- Cuts nylon straps up to 9.5 × 2.5 mm in a cable tie tool, at 1,100 N; 30,000 cuts at least. The user replaces it.
- Datum: guide screw axis, and the underside of the plate on which the blade slides.
- Strap passage: 8.6 to 12.0 mm ahead of the screw; it must be clear at rest.
- Guide: 4.2 mm square neck, reaching 2 mm below the plate. A 9 mm washer on an adjustable nut holds the blade up.
- Drive: a 7 mm roller, centre 28.9 mm behind and 7.3 mm above datum, moves 5.9 mm ahead and 1.0 mm up. Its lever has its own stops.
- The plate is open from 10.5 mm behind the screw, 12.9 mm wide.
- Return spring: 33 N rearward, from 20 mm behind and 16 mm above; 1.2 mm wire hook, 5.6 mm inside.
- 50,000 a year, plus spares.

The drive sits well above the cutting plane, so the blade is an L: a flat slide with its rear end bent up as a tail. The bend is the weak place. At 2.5 × 10.6 mm, 1,100 N acting 8 mm above mid-thickness gives about 800 MPa, and more inside the bend. That calls for hardened tool steel, O1 at 56 HRC, and a generous 4 mm inside radius.

The tail leans forward by 10°. The roller then also pushes it down, which counters the tipping that loads the screw.

The edge rests 8.5 mm ahead of the screw, just clear of the passage, and travels 5.8 mm. The slot is 4.5 mm wide and leaves the neck's corners about 0.5 mm at each end, so the lever's stops end the stroke. The 35° bevel is underneath, which keeps the flat face on the plate. The tail's top narrows to a 2.8 mm post with a wider head, to hold the spring's hook.

It is pierced and bent soft, then hardened, and the bevel is ground last.

The model, in CadQuery:

```python
"""Blade. Its edge is the y axis, and its flat face lies on z = 0."""

from math import acos, atan2, cos, degrees, hypot, radians, sin, tan
import cadquery as cq

SHEET = 1.8
LEVER_PIN = (-31, -14)
DRIVE_PIN = (-25.6, -0.7)
BASE_ANGLE = -7.5
BASE_BACK = -25.4
PLATE_TOP = -6.2
POST_W = 2.8  # what the return spring's hook goes round
LEVER_ANGLE = -29.5
LEVER_BACK = -12.6
LEVER_END = 84
BLADE_T, BLADE_W, BLADE_EDGE, BEVEL = 2.5, 10.6, -63, 35
BLADE_R, TAIL_LEAN = 4, 10  # the tail leans forward, so that the sleeve pushes toward the screw and tips the blade less
TAIL_SHOULDER, POST_FOOT, POST_TOP, TAIL_TOP, TAIL_W, TAIL_R = 12.5, 16.5, 20, 22.5, 4.8, 0.5  # up the tail from the blade's underside
BLADE_PLAY = 0.1  # set with the lock nut, and taken up with it as the blade wears in
OVERRUN = 1.2  # of the blade's slot at each end, so that the lever's stops end the stroke
SCREW_X = -54.5
SCREW_HOLE = 4.5
SLEEVE_D = 7


def turned(corners, angle, about=(0, 0)):
    """Corners turned about the origin, then moved to a pivot."""
    c, s = cos(radians(angle)), sin(radians(angle))
    return [(about[0] + x * c - y * s, about[1] + x * s + y * c, *rest) for x, y, *rest in corners]


[LEVER_AT] = turned([LEVER_PIN], -BASE_ANGLE)
[DRIVE_AT] = turned([(DRIVE_PIN[0] - LEVER_PIN[0], DRIVE_PIN[1] - LEVER_PIN[1])], -LEVER_ANGLE)
LEVER_OPEN, BACK_DEPTH, LEVER_DEPTH = radians(BASE_ANGLE - LEVER_ANGLE), LEVER_AT[1] - BASE_BACK, -LEVER_BACK - SHEET
LEVER_SWING = degrees(LEVER_OPEN + acos(BACK_DEPTH / hypot(LEVER_END, LEVER_DEPTH)) - atan2(LEVER_END, LEVER_DEPTH))
[DRIVE_SHUT] = turned([DRIVE_AT], LEVER_ANGLE + LEVER_SWING, LEVER_PIN)
STROKE = DRIVE_PIN[0] - DRIVE_SHUT[0] + (DRIVE_PIN[1] - DRIVE_SHUT[1]) * tan(radians(TAIL_LEAN))
BLADE_TOP = PLATE_TOP - SHEET - BLADE_PLAY / 2
BLADE_L = DRIVE_PIN[0] - SLEEVE_D / 2 / cos(radians(TAIL_LEAN)) + (DRIVE_PIN[1] - BLADE_TOP + BLADE_T) * tan(radians(TAIL_LEAN)) - BLADE_EDGE
MITRE = tan(radians(45 + TAIL_LEAN / 2))
GUIDE_X, GUIDE_L = SCREW_X - BLADE_EDGE + STROKE / 2, STROKE + 2 * OVERRUN  # the blade's slot, between its centres
TAIL_SIDE = [(BLADE_W / 2, TAIL_SHOULDER, 2), (POST_W / 2, POST_FOOT, 1), (POST_W / 2, POST_TOP, TAIL_R), (TAIL_W / 2, POST_TOP, TAIL_R), (TAIL_W / 2, TAIL_TOP, 1)]
TAIL = TAIL_SIDE + [(-across, y, radius) for across, y, radius in reversed(TAIL_SIDE)]


def outline(plane, corners):
    """A polygon with a radius of its own at each corner but the first, which is sharp."""
    points = [cq.Vector(x, y) for x, y, _ in corners]
    last = points[0]
    sketch = cq.Workplane(plane).moveTo(last.x, last.y)
    for before, at, after, (*_, radius) in zip(points, points[1:], points[2:] + points[:1], corners[1:]):
        come, go = (at - before).normalized(), (after - at).normalized()
        reach = radius * tan(come.getAngle(go) / 2)
        start, end = at - come * reach, at + go * reach
        if (start - last).Length > 1e-6:
            sketch = sketch.lineTo(start.x, start.y)
        if radius:
            sketch = sketch.tangentArcPoint((end.x, end.y), relative=False)
        last = end
    return sketch.close()


heel = (BLADE_L, -BLADE_T)
tail = turned([(0, 0, BLADE_R + BLADE_T), (0, TAIL_TOP, 0), (-BLADE_T, TAIL_TOP, 0), (-BLADE_T, BLADE_T * MITRE, BLADE_R)], TAIL_LEAN, heel)
tail_plane = cq.Plane(
    origin=(heel[0], 0, heel[1]),
    xDir=(0, 1, 0),
    normal=(cos(radians(TAIL_LEAN)), 0, sin(radians(TAIL_LEAN))),
)

side = outline("XZ", [(0, 0, 0), (BLADE_T / tan(radians(BEVEL)), -BLADE_T, 0), *tail]).extrude(BLADE_W / 2, both=True)
front = outline(tail_plane, [(-BLADE_W / 2, 0, 0), (BLADE_W / 2, 0, 0), *TAIL]).extrude(-BLADE_L)
slot = cq.Workplane("XY").center(GUIDE_X, 0).slot2D(GUIDE_L + SCREW_HOLE, SCREW_HOLE).extrude(-BLADE_T)

result = side.intersect(front).cut(slot)
```
